Link between a mower's height knob, above the deck, and a cam inside the sealed body. The lid lifts off with knob and shaft; the cam stays behind. Heights from the deck's top:

- Deck bearing: 14.25 mm hole, down to −7.7 mm. An O-ring of 14 × 2 mm sits at its top in a groove 17.2 mm across.
- Knob: a central spigot of 8.7 mm reaches −2 mm and takes a 3.9 mm screw from below, with a bonded seal 7.2 mm across and 1 mm thick under its head. Three dogs, 2 mm thick and 120° apart, reach down to +1.3 mm inside a bore of about 14.7 mm. Seen from above, one dog stands 2° anticlockwise of the middle of the cam socket's cut corner.
- Cam socket: 18.6 mm square with one corner cut by 5 mm, mouth at −12 mm, floor at −23.3 mm. In its middle stand a washer 12 mm across, up to −22.1 mm, and on it a screw head 7.4 mm across, up to −18.9 mm.
- The shaft must not pull out upward, and must enter the socket blind, in one position only.
- Torque 3 N m; turned by hand, unlubricated; 30,000 a year.

The shaft turns dry in a plastic deck, so I choose acetal, which slides well and hardly swells. It is moulded in one piece.

The lower end is an 18 mm square with one corner cut, about 0.3 mm free in the socket on each side. It enters one way only, so the knob's pointer matches the cam if the knob was put on the shaft in the right one of its three positions. Its last 2 mm taper by 1 mm a side, to find the socket blind. It is hollow, with walls of about 2.4 mm, which makes room for the cam's screw head and keeps the moulding even.

A flange 27 mm across sits 0.3 mm under the deck bearing and stops the shaft pulling out. Above it the shaft is 14 mm, which squeezes the O-ring from 2 to 1.6 mm.

The top has an 8.9 mm hole for the spigot and three slots of 2.25 mm for the dogs. A 3 mm floor with a 4.5 mm hole takes the screw, whose bonded seal lies against the floor from below and keeps water out of the body. At 3 N m each slot's flank bears 175 N on about 12 mm², or 15 MPa, which acetal takes.

The part in CadQuery (millimetres):

```python
"""Knob shaft. Stays in the lid with the knob, and plugs into the cam. Heights are from the lawn: the deck's top is at z = 213."""

import math
import cadquery as cq

DRAFT = 1.0
LEAST_DRAFT = 0.6
WALL = 2.5  # small mouldings
CASE = 3.0  # lid, and mouldings that carry load
CLEAR_D = 4.5
DECK_Z = 213
KNOB_ANGLE = 47
LOBES = 3
STEM_D = 14
STEM_SEAT_Z = 211
STEM_TOP = 219
SPIGOT_D = 8.7
DOG_T = 2
DOG_Z = 214
DRIVER, DRIVER_CUT, DRIVER_R = 9, 4, 2  # the knob shaft's end, which fits the cam one way only
DRIVER_Z = 191.5
STEM_FLANGE_Z = 202
STEM_FLANGE_D = 27


def lean(height, draft=DRAFT):
    return abs(height) * math.tan(math.radians(draft))


def outline(z, inset):
    """The driver's square with one corner cut off, rounded, at height z, set in by inset."""
    a = DRIVER - inset
    b = DRIVER_CUT - inset * math.tan(math.radians(22.5))
    return (
        cq.Sketch()
        .polygon([(a, -a), (a, b), (b, a), (-a, a), (-a, -a), (a, -a)])
        .vertices()
        .fillet(max(DRIVER_R - inset, 0.6))
        .moved(cq.Location(cq.Vector(0, 0, z)))
    )


def stacked(levels):
    """The driver's outline lofted through levels (z, inset)."""
    return cq.Workplane().placeSketch(*[outline(z, inset) for z, inset in levels]).loft(ruled=True)


def turned(profile):
    """A profile (r, z) revolved about z."""
    return cq.Workplane("XZ").polyline(profile).close().revolve(360, (0, 0), (0, 1))


flange = STEM_FLANGE_Z + CASE
stem = turned([
    (0, STEM_FLANGE_Z),
    (STEM_FLANGE_D / 2, STEM_FLANGE_Z),
    (STEM_FLANGE_D / 2 - 0.1, flange),
    (STEM_D / 2 + lean(DECK_Z - flange, LEAST_DRAFT), flange),
    (STEM_D / 2 - lean(STEM_TOP - 1 - DECK_Z, LEAST_DRAFT), STEM_TOP - 1),
    (STEM_D / 2 - 0.6, STEM_TOP),
    (0, STEM_TOP),
])
driver = stacked([(DRIVER_Z, 1.1), (DRIVER_Z + 2, 0.1), (STEM_FLANGE_Z, 0)])

# The hollow in the knob's shaft, through which its screw goes in.
room_z = DRIVER_Z - 1
room = stacked([(room_z, WALL - lean(STEM_FLANGE_Z - room_z)), (STEM_FLANGE_Z, WALL)])

# The screw's head room, its clearance hole and the spigot's socket.
head_z = STEM_SEAT_Z - CASE
socket_r = (SPIGOT_D + 0.2) / 2
bore = turned([
    (0, STEM_FLANGE_Z - 1),
    (9 / 2 + lean(head_z - STEM_FLANGE_Z + 1, 2), STEM_FLANGE_Z - 1),
    (9 / 2, head_z),
    (CLEAR_D / 2, head_z),
    (CLEAR_D / 2, STEM_SEAT_Z),
    (socket_r, STEM_SEAT_Z),
    (socket_r + lean(STEM_TOP - STEM_SEAT_Z, LEAST_DRAFT), STEM_TOP),
    (0, STEM_TOP),
])

dogs = (
    cq.Workplane(origin=(0, 0, DOG_Z))
    .polarArray((3 + STEM_D) / 2, KNOB_ANGLE, 360, LOBES)
    .rect(STEM_D - 3, DOG_T + 0.25)
    .extrude(STEM_TOP + 1 - DOG_Z, taper=-LEAST_DRAFT)
)

result = stem.union(driver).cut(room).cut(bore).cut(dogs)
```
